- The part that a parent pushes, under a floor toy, to set a slide switch to off, quiet or loud.
- Datum: the toy's underside, upward. The shell's floor there is 2.4 mm thick and has a slot of 6.2 x 10.2 mm.
- The switch hangs above the slot. Its body begins at 8 mm, and its lever, 2 mm square, reaches down to 5 mm.
- Travel: 2 mm each way from the middle, along the slot. The switch has its own stops.
- The ground is 3 mm below the underside, and the knob must not touch it.
- It must not come out through the slot, and the slot should stay covered at both ends of the travel.
- Indoor use, 200,000 a year, dropped in by hand before the switch is fitted.

The switch body can hold the knob down from above, so the knob needs no fixing of its own. It is a small ABS moulding, parted and gated at its flange.

The flange is 9 x 16.5 mm and lies on the floor inside. Pushed 2 mm to one side, it still reaches 6.25 mm past the slot's middle on the short side, against the slot's 5.1 mm, so the slot stays covered. The stem is 4.8 mm square and ends 2 mm below the underside, 1 mm clear of the ground, with its lower edges rounded.

Above the flange the stem rises to 0.4 mm below the switch body. A socket 2.1 mm square takes the lever with 0.1 mm of play. A narrower core, about 1.6 mm square, runs on down the stem. It leaves walls of about 1.6 mm where there would be a solid lump that sinks.

The part in CadQuery (millimetres):

```python
"""Power knob.

z = 0 is the ground, so the toy's underside is at z = 3.
The knob is drawn 0.2 mm above the floor that it lies on.
"""

import math

import cadquery as cq

SHELL = 2.4
RIB = 1.2
BOARD = 1.6
PLAY = 0.2
DRAFT = 1
UNDERSIDE = 3
FLOOR = UNDERSIDE + SHELL
MAIN = 16 + BOARD
SWITCH_HIGH = 5
LEVER = 2
KNOB = 4.8


def block(x, y, root, tip, draft=DRAFT):
    """A rib or pocket from z = root to z = tip, x by y at its tip."""
    more = 2 * abs(root - tip) * math.tan(math.radians(draft))
    return (
        cq.Workplane("XY", origin=(0, 0, root))
        .rect(x + more, y + more)
        .extrude(tip - root, taper=draft)
    )


top = MAIN - BOARD - SWITCH_HIGH - PLAY

result = (
    block(9, 16.5, FLOOR + PLAY, FLOOR + PLAY + RIB, draft=0)
    .union(block(KNOB, KNOB, FLOOR + PLAY, UNDERSIDE - 1.8))
    .union(block(KNOB, KNOB, FLOOR + PLAY + RIB, top))
    .faces("<Z")
    .edges()
    .fillet(0.8)
    .cut(block(LEVER + 0.1, LEVER + 0.1, top, top - 3.2, draft=0))
    .cut(block(LEVER - 0.4, LEVER - 0.4, top - 3.2, UNDERSIDE - 0.5))
)
```
